- Crosswise member in the floor frame of a 1.6 t test station. There are three, at front, middle and rear, so 60 a year.
- Datum: x right from the machine's centre line, z up from the floor.
- Both ends meet mild steel side sills, 80 mm high (z 142 to 222), whose facing sides are at x −645 and 550.
- Lengthwise beams, 80 mm square, butt against its sides at x ±395.
- On the front and middle members, pads for air mounts, 160 mm square, sit at z 222 and x ±395. Each mount carries at most 500 kg, or 4.9 kN.
- Foot blocks, 60 mm across, meet the underside at z 142: at x ±473 in the middle, and at x −347.5 and 252.5 at the rear. The front feet sit under 80 mm stubs at x ±395, 70 mm ahead of the member's centre line.
- Dry room, 20 to 23 °C.

Pads above and foot blocks below fix the height at 80 mm, so I use square tube of 80 × 80 × 4 mm. The lengthwise beams and stubs then meet it flush. Only their upright walls find a flat face, though. The tube's corners are rounded to 5 mm, so the walls at top and bottom stand up to 5 mm off, and weld has to fill that groove. Where a pad covers it, the weld is ground flush first. The tube's own ends meet the rounded corners of the sills in the same way.

The hardest bending that the brief gives is in the middle beam, where each mount stands 78 mm inboard of its foot. That makes 4.9 kN × 78 mm = 382 N m. The tube's section modulus is 28.6 cm³, so the stress is 13 MPa, far below the yield of S235. This mild steel also welds to the sills without preheating.

The length is 645 + 550 = 1,195 mm, the distance between the sills. Ends are sawn square, and there are no holes, because pads, blocks and beams are all welded on. One cut length therefore serves in all three places, although their feet stand differently. Powder coating follows once the frame is welded.

The model, in build123d:

```python
"""Cross beam. x runs from the machine's centre line; y and z run from the middle of the tube, which lies 182 above the floor."""

import math
from functools import cache
from build123d import *

UP = (0, 0, 1)
RIGHT = (1, 0, 0)
BACK = (0, 1, 0)
CUT = Mode.SUBTRACT
T = 2  # only for inset's default, which this part does not use


def pm(half, centre=0):
    """Two places, half to each side of centre."""
    return centre - half, centre + half


def inset(span, by=2 * T):
    """A span drawn in at both ends, here from the sills' centre lines to their facing sides."""
    return span[0] + by, span[1] - by


def rect(us, vs, radius=0):
    return [(us[0], vs[0], radius), (us[1], vs[0], radius), (us[1], vs[1], radius), (us[0], vs[1], radius)]


LEFT_X = -715
RIGHT_X = 620
TUBE = 40
TUBE_WALL = 3
BEAM = 80
BEAM_WALL = 4
PANEL_DEPTH = 30
POST_X = (LEFT_X + PANEL_DEPTH + TUBE / 2, RIGHT_X - PANEL_DEPTH - TUBE / 2)


def outline(points):
    """A face inside the corners (u, v) or (u, v, radius)."""
    runs = []
    for before, here, after in zip(points[-1:] + points[:-1], points, points[1:] + points[:1]):
        corner, radius = Vector(here[:2]), here[2] if len(here) > 2 else 0
        a, b = (Vector(before[:2]) - corner).normalized(), (Vector(after[:2]) - corner).normalized()
        half = math.radians(a.get_angle(b)) / 2
        leg = radius / math.tan(half)
        runs.append([corner + a * leg, corner + (a + b).normalized() * (radius / math.sin(half) - radius), corner + b * leg] if radius else [corner])
    edges = []
    for run, following in zip(runs, runs[1:] + runs[:1]):
        if len(run) == 3:
            edges.append(Edge.make_three_point_arc(*run))
        if (run[-1] - following[0]).length > 1e-6:
            edges.append(Edge.make_line(run[-1], following[0]))
    return Face(Wire(edges))


def prism(axis, span, points, mode=Mode.ADD):
    """Extrudes an outline over a span of an axis. Its corners are (y, z) for X, (x, z) for Y and (x, y) for Z."""
    plane, way = {"X": (Plane.YZ, RIGHT), "Y": (Plane.XZ, BACK), "Z": (Plane.XY, UP)}[axis]
    sketch = Pos(Vector(way) * min(span)) * (plane * outline(points))
    add(Solid.extrude(sketch, Vector(way) * abs(span[1] - span[0])), mode=mode)


def tube(axis, span, u, v, w=TUBE, h=TUBE, wall=TUBE_WALL):
    prism(axis, span, rect(pm(w / 2, u), pm(h / 2, v), wall + 1))
    prism(axis, span, rect(pm(w / 2 - wall, u), pm(h / 2 - wall, v), 1), CUT)


@cache
def make_cross_beam():
    with BuildPart() as p:
        tube("X", inset(POST_X, TUBE / 2), 0, 0, BEAM, BEAM, BEAM_WALL)
    return p.part


result = make_cross_beam()
```
